At the elbow of a robot arm, this part closes the end of the first link, under a forearm that turns 5 mm above the link's open face. From the elbow's axis, with x pointing away from the shoulder: the link's end is round with a radius of 54.5 mm, and its sides taper to a 45 mm radius 300 mm back. A second lid begins at x = -32.3. M3 threads are at 47.5 mm radius, at ±60 and ±120 degrees. The reducer's flange, 74 mm across, lies 1 mm below the face, and its screw heads, out to 34.8 mm radius, rise 2 mm above the face. A fixed 8 mm pin stands at x = 44.5, and a loose plastic arc slides over the lid between radii of 40.5 and 48.5 mm. The yearly number is 150.

What counts here is a thin, smooth lid that the sliding arc can lie on. It is laser-cut from 3 mm 6061, countersunk and painted, and leaves 2 mm under the forearm.

The outer edge follows the link. The straight edge lies at x = -31.7, which leaves a 0.6 mm seam to the other lid. That lid can then be drawn out while this one stays under the forearm.

A 72 mm opening clears the reducer's screw heads by 1.2 mm and still laps the flange's rim by 1 mm. It breaks through the straight edge, so the lid is a C. The arc's track begins 4.5 mm outside the opening and has metal under it.

The pin passes a 9 mm hole, so stop forces go into the link and not into the lid. Four countersunk M3 screws lie flush, where a raised head would catch the arc.

The part in FreeCAD (millimetres):

```python
"""Elbow lid. x counts from the shoulder's axis, so the elbow's axis stands at x = 300; z counts from the lid's underside."""

import math
import FreeCAD as App
import Part
from FreeCAD import Vector

CLEAR = {2: 2.4, 3: 3.4, 4: 4.5, 5: 5.5, 6: 6.6, 8: 9}
SINK = 2.24  # ISO 10642 head over thread diameter
STOP_PIN = 8
LINK = 300  # both links, axis to axis
SEAM_GAP = 0.6
UPPER_R = 45
ELBOW_R = 54.5
LID_T = 3
LID_SPLIT = LINK - 32  # the upper lid slides out from under the forearm, and the elbow lid stays
ELBOW_PIN_R = 44.5
ELBOW_FLANGE = 74


def top(z, points):
    return [Vector(x, y, z) for x, y in points]


def polar(r, angle):
    return r * math.cos(math.radians(angle)), r * math.sin(math.radians(angle))


def about(centre, points):
    return [(centre[0] + a, centre[1] + b) for a, b in points]


def drill(shape, places, d, depth):
    return shape.cut([Part.makeCylinder(d / 2, depth, p - Vector(0, 0, depth)) for p in places])


def flare(shape, places, d, mouth):
    """A 90 degree cone from diameter mouth at the face down to d."""
    depth = (mouth - d) / 2
    return shape.cut([Part.makeCone(d / 2, mouth / 2, depth, p - Vector(0, 0, depth)) for p in places])


def countersink(shape, places, d, depth):
    shape = drill(shape, places, CLEAR[d], depth)
    return flare(shape, places, CLEAR[d], SINK * d)


def link_outline(r0, r1):
    """Two round ends, LINK apart, and the tangents between them."""
    lean = math.degrees(math.acos((r0 - r1) / LINK))
    (x0, y0), (x1, y1) = polar(r0, lean), polar(r1, lean)
    a, b = Vector(x0, y0, 0), Vector(x0, -y0, 0)
    c, d = Vector(LINK + x1, -y1, 0), Vector(LINK + x1, y1, 0)
    return Part.Face(Part.Wire([
        Part.Arc(a, Vector(-r0, 0, 0), b).toShape(),
        Part.LineSegment(b, c).toShape(),
        Part.Arc(c, Vector(LINK + r1, 0, 0), d).toShape(),
        Part.LineSegment(d, a).toShape(),
    ]))


ELBOW_LID_SCREWS = about((LINK, 0), [polar(ELBOW_R - 7, a) for a in (-120, -60, 60, 120)])
ELBOW_PIN = [(LINK + ELBOW_PIN_R, 0)]

lid = link_outline(UPPER_R, ELBOW_R).extrude(Vector(0, 0, LID_T))
lid = lid.cut(Part.makeBox(LINK + LID_SPLIT + SEAM_GAP / 2, 2 * LINK, LID_T, Vector(-LINK, -LINK, 0)))
lid = drill(lid, top(LID_T, [(LINK, 0)]), ELBOW_FLANGE - 2, LID_T)
lid = drill(lid, top(LID_T, ELBOW_PIN), CLEAR[STOP_PIN], LID_T)
lid = countersink(lid, top(LID_T, ELBOW_LID_SCREWS), 3, LID_T)

result = lid
Part.show(result)
```
